- Centre of a three-bladed snow impeller; joins blades and back disc to the drive shaft.
- Datum: rear face of the disc, measured forward.
- Disc: 3 mm thick, from 0 to 3, to be joined permanently.
- Blades: 3 mm thick, 120° apart, their roots running from 3 to 47.
- Shaft: 19.92 mm, with 6 mm cross holes at 58 and 72. Their line lies 30° from the nearest blades.
- Free length forward: 215 mm, to a gearcase.
- Torque 36 N m at 1,150 rpm, with knocks from ice.
- The impeller must come off the shaft for repair. Wet, salty snow.
- 500 a year.

Disc and blades are welded on, so the hub is S235, which welds without preheating. It is a plain turned sleeve, 32 mm outside and 20 mm inside; 6 mm of wall carries the welds and the pins.

Its length comes from what sits on it. The blade roots end at 47 mm. The first pin hole, at 58, keeps 8 mm of metal between its edge and the blade welds, and the second, at 72, leaves 7 mm to the front end. That makes 82 mm.

Two 6 mm pins share the torque: 36 N m / 26 mm mean diameter / 2 = 690 N on each wall, or 19 MPa on 6 x 6 mm. They can be driven out between the blades when the impeller has to come off.

Welding pulls the bore out of round, so bore and cross holes are finished after it.

CAD program (OpenSCAD, mm):

```openscad
// Impeller hub.

$fn = 96;

BUSH_BORE = 20;
BIG_PIN = 6;
IMPELLER_HUB_D = 32;
IMPELLER_HUB_L = 82;
IMPELLER_PINS = [58, 72];

// A plain sleeve with its edges broken.
module sleeve(d, bore, length, edge = 0.5) {
    r = d / 2;
    b = bore / 2;
    rotate_extrude()
        polygon([
            [b + edge, 0], [r - edge, 0], [r, edge], [r, length - edge],
            [r - edge, length], [b + edge, length], [b, length - edge], [b, edge]
        ]);
}

module impeller_hub() {
    difference() {
        sleeve(IMPELLER_HUB_D, BUSH_BORE, IMPELLER_HUB_L);
        for (z = IMPELLER_PINS)
            translate([0, 0, z])
                rotate([0, 90, 0])
                    cylinder(d = BIG_PIN, h = 2 * IMPELLER_HUB_D, center = true);
    }
}

impeller_hub();
```
